The top of a pressure regulator's knob is open for assembly, and this part covers it, hiding the screw's end and keeping dirt out. Taking the knob's top face as datum, a ring of Ø28.8 stands 1.6 mm up from it, the screw's end reaches 3.6 mm up while the knob is down, and the 2.8 mm thick roof below the face has two windows, 3.8 mm wide and 9.5 to 11.3 mm from the axis, on opposite sides; the knob is about Ø32.3 at the joint, and 20 mm above it are free. Operators grasp it as they pull the knob up 3 mm, with oil or coolant on their hands; 20,000 are needed a year.

Since the knob already has windows in its roof, the cap snaps on with two hooks and needs no other piece. It is moulded in acetal, which lets the hooks bend as they go through.

The rim's Ø29 inside fits over the knob's ring with 0.1 mm all round, which centres it. The top plate is 1.2 mm thick and starts 4.6 mm up, 1 mm clear of the screw's end. The rim is 6.2 mm high.

The hooks are 3.4 mm wide, and their barbs reach 0.5 mm under the knob's roof with 0.1 mm of play. Above the rim's lower edge each hook is thickened outward as far as its barb. The undercut therefore lies only below the rim, where a slide can reach it from the side. The rim's inside corner is rounded R1.

Two groups of five shallow notches in the rim give the fingers a hold for turning. They run upright, along the pull, so an oily hand that pulls the knob up by the cap would have only friction on a smooth rim. The rim therefore has a lip round its top, Ø33.5 and 2 mm high, over a waist of Ø31.5, which stands 0.4 mm inside the knob's edge: that gives the fingers a 1 mm ledge and leaves the wall 1.25 mm thick. The notches are in the lip. The mould parts at the lip's lower edge, and the waist narrows downward from there, so that it comes out of the lower half.

The model, in FreeCAD:

```python
"""Knob cap."""

import math
import FreeCAD as App
import Part
from FreeCAD import Vector

DRAFT = 0.7
HOOK_W = 3.4
KNOB_H = 39
KNOB_D = 32.5
CAP_H = 6.2
LIP_D = 33.5
LIP_H = 2
WAIST_D = 31.5
SPIGOT_H = 1.6
UP = Vector(0, 0, 1)


def rounded(outline, y=0):
    """A face parallel to XZ from corners (u, v), or (u, v, corner radius)."""
    points = [Vector(p[0], y, p[1]) for p in outline]
    corners = []
    for i, p in enumerate(outline):
        corner = points[i]
        if len(p) == 3:
            a = (points[i - 1] - corner).normalize()
            b = (points[(i + 1) % len(points)] - corner).normalize()
            half = a.getAngle(b) / 2
            setback = p[2] / math.tan(half)
            middle = corner + (a + b).normalize() * (p[2] / math.sin(half) - p[2])
            corners.append((corner + a * setback, middle, corner + b * setback))
        else:
            corners.append((corner,))
    edges = []
    for i, corner in enumerate(corners):
        edges.append(Part.LineSegment(corners[i - 1][-1], corner[0]).toShape())
        if len(corner) == 3:
            edges.append(Part.Arc(*corner).toShape())
    return Part.Face(Part.Wire(edges))


def revolved(*outline):
    """A body of revolution about z from corners (r, z)."""
    return rounded(outline).revolve(Vector(0, 0, 0), UP, 360)


def oblong(us, vs, z):
    return Part.makePolygon([
        Vector(us[0], vs[0], z), Vector(us[1], vs[0], z),
        Vector(us[1], vs[1], z), Vector(us[0], vs[1], z),
        Vector(us[0], vs[0], z),
    ])


KNOB_ROOF = KNOB_H - 2.8
CAP_HOOK_X = 11.2
KNOB_ROUND = 1

r, x, z = KNOB_D / 2, CAP_HOOK_X, KNOB_ROOF - KNOB_H - 0.1
hook = [(x - 2, CAP_H - 1), (x + 0.7, CAP_H - 1), (x + 0.6, 0), (x, 0), (x, z), (x + 0.6, z), (x + 0.6, z - 0.2), (x - 0.1, z - 1.3), (x - 2, z - 1.3)]
lip, waist, ledge = LIP_D / 2, WAIST_D / 2, CAP_H - LIP_H  # the fingers pull up under the ledge, where the mould parts
cap = revolved((14.5, 0), (waist, 0), (waist + 0.05, ledge), (lip + 0.05, ledge), (lip, CAP_H, 0.5), (r - 1.5, CAP_H), (r - 1.7, CAP_H - 0.4), (0, CAP_H - 0.4), (0, CAP_H - 1.6), (14.4, CAP_H - 1.6, KNOB_ROUND), (14.5, SPIGOT_H))

# hooks
top, bottom = CAP_H - 1, -6
inset = (top - bottom) * math.tan(math.radians(DRAFT))
drafted = Part.makeLoft([
    oblong((x - 1.1, x + 2), (-HOOK_W / 2, HOOK_W / 2), top),
    oblong((x - 1.1 + inset, x + 2 - inset), (-HOOK_W / 2 + inset, HOOK_W / 2 - inset), bottom),
], True, True)
hook_body = rounded(hook, -HOOK_W).extrude(Vector(0, 2 * HOOK_W, 0)).common(drafted)
cap = cap.multiFuse([hook_body, hook_body.rotated(Vector(0, 0, 0), UP, 180)]).removeSplitter()

# finger grips in the lip, clear of the waist
grips = []
for start in (-44, 136):
    for i in range(5):
        angle = math.radians(start + i * 35 / 5)
        centre = Vector((lip + 0.15) * math.cos(angle), (lip + 0.15) * math.sin(angle), 0)
        grips.append(Part.makeCylinder(0.5, CAP_H, centre, UP))
cap = cap.cut(grips)

result = cap
Part.show(result)
```
